An aircraft's arm folds on a vertical hinge pin, and the aluminium tongue of the arm needs a bearing surface there.

The tongue is 56 mm thick and has a 20 mm bore right through, with a small lead-in. It sits in a fork slot of 56.4 mm, so nothing may stand out of either face. The pin is hardened steel, ground to 15.97 mm, and stays still in the fork.

The arm is swung 60° by hand before and after a day's flying. In flight it doesn't move, but the pin carries a tilting moment of 0.64 kN m, half of the arm's peak load. The joint stands outdoors and nobody will grease it. Play at the pin shows up much larger at the rotor, so keep it small. We use 80 a year.

Slow turning, high edge pressure and no grease point to phosphor bronze. The tilting moment presses hardest at the two ends of the bore. There the line load is 6 × 637,500 / 56² = 1220 N/mm, or 76 MPa on a 16 mm pin, which the bronze carries.

The bush is a plain sleeve of the tongue's full 56 mm, because length is what keeps that pressure down. It has no flange, as the slot leaves only 0.4 mm.

Outside it measures 20.06 mm, a press fit in the 20 mm bore. The last millimetre tapers to 19 mm to start it straight. The bore is made 16.07 mm. Pressing closes it by about half of that 0.07 mm, which leaves some 0.065 mm on the pin. Turning, reaming and parting off in one chucking keep inside and outside concentric.

The part in CadQuery (millimetres):

```python
"""Bush."""

import cadquery as cq

LEAD_IN = 0.5
PIN_D = 16
BUSH_D = 20
BUSH_PRESS = 0.06
LUG_H = 56

BUSH_OUTSIDE = [(BUSH_D / 2 - LEAD_IN, LUG_H), ((BUSH_D + BUSH_PRESS) / 2, LUG_H - 1), ((BUSH_D + BUSH_PRESS) / 2, 0)]
BUSH_BORE = PIN_D + 0.07  # pressing closes it by half of this play
profile = [*BUSH_OUTSIDE, (BUSH_BORE / 2, 0), (BUSH_BORE / 2, LUG_H - LEAD_IN), (BUSH_BORE / 2 + LEAD_IN, LUG_H)]

result = cq.Workplane("XZ").polyline(profile).close().revolve(360, (0, 0, 0), (0, 1, 0))
```
